- A small lever that tilts a belt idler to keep the belt on its wheels.
- It hangs between two cheeks 36 mm apart, on a fixed 10 mm pin. Datum: the pin's axis.
- Idler axle: 32 mm shoulder, seated on the front face 25 mm below the pin, held by an M12 screw from behind.
- Setting screw: M8, pushes the rear face 86 mm below the pin. Lock screw: M8, pushes it 15 mm above.
- Belt load: 380 N downward, 62 mm in front of the pin.
- A foot plate lies 101 mm below the pin; the bar must not touch it when it tilts.
- Abrasive dust and damp.
- Need: 120 a year, two in each machine.

Flat steel bar of 35 x 20 mm suits this lever, sawn to 120 mm and drilled in a jig. The width leaves 0.5 mm to each cheek, so the bar tilts freely but can't twist much.

The bar ends 96 mm below the pin. That reaches past the setting screw and stays 5 mm off the foot plate. Above the pin it runs on by 24 mm, to give the lock screw a face.

The belt's moment, 380 x 62 = 23.6 N m, puts 274 N on the setting screw. At the axle hole, 61 mm above that screw, the bar bends with 16.7 N m. The section left beside the 13.5 mm hole has a modulus of 21.5 x 20² / 6 = 1,433 mm³, so the stress is about 12 MPa.

The bar is zinc plated against the damp. After plating, the pin hole is reamed to 10.03 mm, a close running fit, and greased, as the reamer leaves it bare.

The part in CadQuery (millimetres):

```python
"""Tracking bar. The pin's axis runs along X at y = 21, z = 116; +Y is the front and +Z is up."""

import cadquery as cq

CLEAR = {3: 3.4, 4: 4.5, 5: 5.5, 6: 6.6, 8: 9, 10: 11, 12: 13.5, 16: 17.5}
SLIP = 0.03
YOKE_T = 15
IDLER_REACH = 91
FORK_WALL = 7
FORK_TOP = 140
BAR_W = 35
BAR_T = 20
BAR_GAP = 4
PIVOT_D = 10
PIVOT_Z = 116
BAR_FRONT = FORK_WALL + BAR_GAP + BAR_T
PIVOT, BAR_AXLE = (0, BAR_FRONT - BAR_T / 2, PIVOT_Z), (0, BAR_FRONT, IDLER_REACH)

bar = (
    cq.Workplane("XY", origin=(0, BAR_FRONT - BAR_T / 2, YOKE_T + 5))
    .box(BAR_W, BAR_T, FORK_TOP - (YOKE_T + 5), centered=(True, True, False))
    .faces(">X").workplane(origin=PIVOT).hole(PIVOT_D + SLIP)
    .faces(">Y").workplane(origin=BAR_AXLE).hole(CLEAR[12])
)

result = bar
```
